The camera plate of a gimbal slides on a horizontal arm and is locked by a jaw pulled down from below by an M3 stud. Take the plate's underside as height 0 and the stud's axis as the other datum. The plate's edge begins 4.5 mm from the stud, rises upright for 1 mm and then leans away from the stud at 45°, up to 5.6 mm. On the stud's other side the jaw can rest on the arm's floor at -1.8 mm, between the stud's 6.1 mm hole and the arm's edge, 4.9 mm from the axis. Towards the plate this floor ends 3.9 mm from the axis, at a wall that rises to height 0. The pocket is 17.9 mm long, and a part above leaves 8.5 mm. The stud's thread reaches up to 2.2 mm and pulls with about 420 N; plate and camera weigh 22 N and may hang steeply. Make 200,000 a year.

The jaw works as a small rocker. A heel rests on the arm's floor on one side of the stud, and a 45° toe bears on the plate's flank on the other. Pulling the stud presses the plate down and sideways at once, which takes out the play in both directions.

All of this is one constant section, so the jaw is sawn from a 6063-T6 extrusion, drilled and tapped, and anodised.

- Between heel and toe the underside is relieved by 0.5 mm, so that it rocks on its heel and never lands flat.
- The toe meets the flank between heights of 1 and 3.2 mm and stays clear of the plate above that.
- Length 17 mm, for the 17.9 mm pocket. The long flank avoids dents in the plate.
- The body is 6.1 mm thick at the stud and tapped right through. The stud engages 3.5 mm, seven turns.

CAD program (CadQuery, mm):

```python
"""Plate jaw."""

import cadquery as cq

PLATE_Z = -59.5
PLATE_JAW_Z = -61.3

JAW_L = 17
TAP = 3
HEEL = PLATE_JAW_Z - PLATE_Z
TOP = 4.8

# Points of a jaw's section: its heel rests on the base and its toe on a 45 degree flank.
PLATE_JAW_SECTION = [
    (-4.5, HEEL),
    (-3.2, HEEL),
    (-3.2, HEEL + 0.5),
    (3.5, HEEL + 0.5),
    (3.5, 0),
    (6.7, 3.2),
    (6.7, TOP - 0.6),
    (6.1, TOP),
    (-3.7, TOP),
    (-4.5, TOP - 0.8),
]

result = (
    cq.Workplane("XZ")
    .polyline(PLATE_JAW_SECTION)
    .close()
    .extrude(JAW_L / 2, both=True)
    .faces(">Z")
    .workplane(origin=(0, 0, TOP))
    .hole(TAP)
)
```
